- Anchors a tilting head's linear actuator to the top of the lifting column that carries the head.
- Datum: top of the column's 12 mm end plate, 20 mm to the side of the column's axis, in the actuator's middle plane; x to the rear from that axis. The plate and the column below it end at x = 69.
- Plate: two M6 threads at x = 28 and 60.
- Actuator: 8 mm pin across, at x = 82 and 40 mm below the datum. Its fork is 24 mm wide with a 12.4 mm slot, and swings.
- Above: the head's flat underside, 20 mm over a pivot that lies 16 mm above the datum. It tilts ±15°.
- Below and behind: a guard's floor 50 mm under the datum. The guard ends at x = 100 and is open there for the actuator.
- Load: 1,310 N along the actuator in use, 2,500 N at most, level when the head's rear is down.
- 10 a year.

The pin hangs behind and below the plate it is fixed to, so the piece is a hook: a 14 mm thick leg on the plate and an arm down behind the column, milled in one from aluminium 6061-T6, 24 mm wide.

The level push on the pin tries to lift the leg's front end. Over 40 mm, 1,310 N makes 52 N m. With the screws 37 and 5 mm ahead of the leg's last contact with the plate, the front one takes about 1,400 N.

The weakest section is at the inner corner, where a relief for the cutter leaves 12.8 × 24 mm. It sees about 100 MPa in use and 190 MPa at the actuator's limit, against a yield near 275 MPa.

The arm narrows to 12 mm for the fork's slot, and its lower corners are rounded round the pin. The leg's rear top corner slopes down. Left square, it would meet the head's underside at full tilt. The arm clears the column by 1 mm.

CAD program (CadQuery, mm):

```python
"""Tail. Hangs behind the column and takes the actuator's rod. Origin at the datum: on the end plate's top, in the actuator's middle plane."""

import cadquery as cq

SIDES = (-1, 1)
CLEAR = {1.6: 1.8, 2: 2.4, 3: 3.4, 4: 4.5, 5: 5.5, 6: 6.6, 8: 9, 12: 13}
INNER_L = 138
INNER_TOP = 918
CLEVIS_T = 12
CLEVIS_TOP = INNER_TOP + CLEVIS_T
RAM_FRONT = (82, 890)
EYE_T = 12
RAM_PIN = 8
FORK_W = 24
TAIL_SCREWS_X = (28, 60)
TAIL_LEG = 14
TAIL_STEP = 10


x, z = RAM_FRONT[0], RAM_FRONT[1] - CLEVIS_TOP
inner = INNER_L / 2 + 1
shape = [(TAIL_SCREWS_X[0] - 8, 0), (inner, 0), (inner, z - 9), (x + 9, z - 9), (x + 9, -2), (x - 8, TAIL_LEG), (TAIL_SCREWS_X[0] - 8, TAIL_LEG)]
tail = (
    cq.Workplane("XZ")
    .polyline(shape)
    .close()
    .extrude(FORK_W / 2, both=True)
    .edges("|Y")
    .edges("<Z")
    .fillet(8.9)
)
relief = cq.Workplane("XZ").center(inner - 2, -2).circle(3.2).extrude(FORK_W / 2, both=True)  # relief for the cutter
tail = tail.cut(relief)
for s in SIDES:
    step = (
        cq.Workplane("XY")
        .box(x + 9 - inner, (FORK_W - EYE_T) / 2, -TAIL_STEP - (z - 9), centered=(False, True, False))
        .translate((inner, s * (FORK_W + EYE_T) / 4, z - 9))
    )
    tail = tail.cut(step)
pin = cq.Workplane("XZ").center(x, z).circle(RAM_PIN / 2).extrude(EYE_T / 2, both=True)
screws = cq.Workplane("XY").pushPoints([(s, 0) for s in TAIL_SCREWS_X]).circle(CLEAR[6] / 2).extrude(TAIL_LEG)
tail = tail.cut(pin).cut(screws)

result = tail
```
